A ball bearing on the input side of a robot's shoulder gear sits in a blind seat in an aluminium housing. Something has to keep it there. Heights run from the bearing's outer face, which is flush with the housing around it.

- Bearing: 25 × 37 × 7; only its outer ring may be touched.
- Housing: a recess Ø60 and 4.2 deep, with three M4 threads evenly spaced on a 49 mm circle.
- A hub of Ø28 turns in the middle at 3,000 rpm. Above it a rotor of Ø80 starts at a height of 6.7 mm and covers everything, screw heads included.
- Thrust: up to about 250 N out of the seat.
- It runs in gear grease. We need 300 a year.

A flat ring does this job, laser-cut from 2 mm S235 and tumbled to take off the burrs. There is nothing to turn.

The 34 mm bore laps the bearing's outer ring by 1.5 mm all round and leaves 3 mm to the turning hub. The outside is 58 mm, so the ring drops into its recess with 1 mm to spare. The three 4.5 mm holes need not centre anything, because the bearing is located by its seat.

Each screw takes 83 N at a lever of 6.75 mm. Over some 15 mm of ring that gives 83 × 6.75 / (15 × 2² / 6) = 56 N/mm², which mild steel carries easily. Button heads, 2.2 mm high, bring the stack to 4.2 mm and leave 2.5 mm below the rotor.

The part in OpenSCAD (millimetres):

```openscad
// Bearing keeper.

$fn = 96;

CLEARANCE = 4.5;  // M4

KEEPER_BORE = 34;
KEEPER_D = 58;
KEEPER_T = 2;  // it holds the input bearing in

HOLE_CIRCLE = 49;
HOLE_COUNT = 3;

module ring(circle, count, start = 0) {
    for (k = [0 : count - 1])
        rotate(start + k * 360 / count)
            translate([circle / 2, 0])
                children();
}

linear_extrude(KEEPER_T)
    difference() {
        circle(d = KEEPER_D);
        circle(d = KEEPER_BORE);
        ring(HOLE_CIRCLE, HOLE_COUNT)
            circle(d = CLEARANCE);
    }
```
